Each side brush of a sweeping robot has a gear drive that must be kept free of dust and thread. Design its fixed cover; 6,000 are needed a year.

Datum: the brush's axis, and the flat underside of the arm above it. Depths are measured down from there.

- Arm: three 3.4 mm holes at (0, −60) and (±27, 58).
- A spindle flange, 72 diameter and 6 deep, lies against the arm on the axis.
- A motor pinion on (0, 60): 30 diameter, at depth 7 to 19. Four screw heads, 7.6 across and 2.2 deep, lie at (±11.3, 60 ± 11.3) against the arm.
- The driven wheel, 96 diameter, at depth 7 to 15.
- Below turns the brush's bell: radius 73.5 from depth 29. From depth 57 it flares at 45°, from radius 74.5 to 86.6. A turning wall of radius 88 surrounds the flare from depth 59.
- It sees only knocks from litter.

A fixed cup that reaches down over the turning bell makes thread and dust climb a narrow gap. It is moulded in ABS; 6,000 a year suit a tool, and the shape draws straight off its core.

The pinion reaches radius 75, so the inside is about 77 there and the outside grows from 79 at the top to 80 at the edge, which gives about 1° of draft. The edge is at depth 59.5 and overlaps the bell by 30. It is bevelled at 45° to follow the flare, and runs 1.3 off it.

The top is 2.5 thick and lies flat on the arm. It has a 72.6 hole for the spindle's flange and a 31.5 square window for the motor's shaft and the four screw heads. Three bosses, 10 deep with 2.2 pilots, take thread-forming screws through the arm's holes. They stand outside the driven wheel and 9 clear of the pinion.

The model, in CadQuery:

```python
"""Brush housing. The fixed cup that overlaps the bell and keeps dust and thread from the gears.

z points up along the brush's axis. The arm's underside is at z = 120, so a depth is 120 - z.
"""

import math
import cadquery as cq

CUP_R, CUP_LOW = 80, 60.5
ARM_H = 120
MODULE, GEAR_TEETH, PINION_TEETH = 1.5, 62, 18
MOTOR_V = MODULE * (GEAR_TEETH + PINION_TEETH) / 2
SPINDLE_FLANGE = 72
CUP_BOSSES, CUP_BOSS_H = [(0, -60), (27, 58), (-27, 58)], 10


def tan(degrees):
    return math.tan(math.radians(degrees))


def level(z):
    return cq.Workplane("XY", origin=(0, 0, z))


def cones(plane, centres, diameter, height, draft):
    """Drafted bosses or cored holes that start on the plane and widen along its normal."""
    cone = cq.Solid.makeCone(diameter / 2, diameter / 2 + height * tan(draft), height)
    return plane.pushPoints(centres).eachpoint(lambda loc: cone.moved(loc), True)


def motor_window():
    """Room in the cup's top for the motor's shaft and the heads of its four screws."""
    return level(ARM_H).center(0, MOTOR_V).rect(31.5, 31.5).extrude(-4).edges("|Z").fillet(4.5)


cup = (
    cq.Workplane("XZ")
    .polyline([(0, ARM_H), (CUP_R - 1, ARM_H), (CUP_R, CUP_LOW), (CUP_R - 1, CUP_LOW), (CUP_R - 2.2, CUP_LOW + 1.2), (CUP_R - 3.2, ARM_H - 2.5), (0, ARM_H - 2.5)])
    .close()
    .revolve(360, (0, 0, 0), (0, 1, 0))
    .edges(cq.selectors.RadiusNthSelector(0)).fillet(0.5)
    .faces(">Z").edges().fillet(2)
    .union(cones(level(ARM_H - CUP_BOSS_H), CUP_BOSSES, 6, 8, 1))
    .cut(cones(level(ARM_H - CUP_BOSS_H - 1), CUP_BOSSES, 2.2, 12, 0.5))
    .cut(level(ARM_H).circle((SPINDLE_FLANGE + 0.6) / 2).extrude(-3))
    .cut(motor_window())
)

result = cup
```
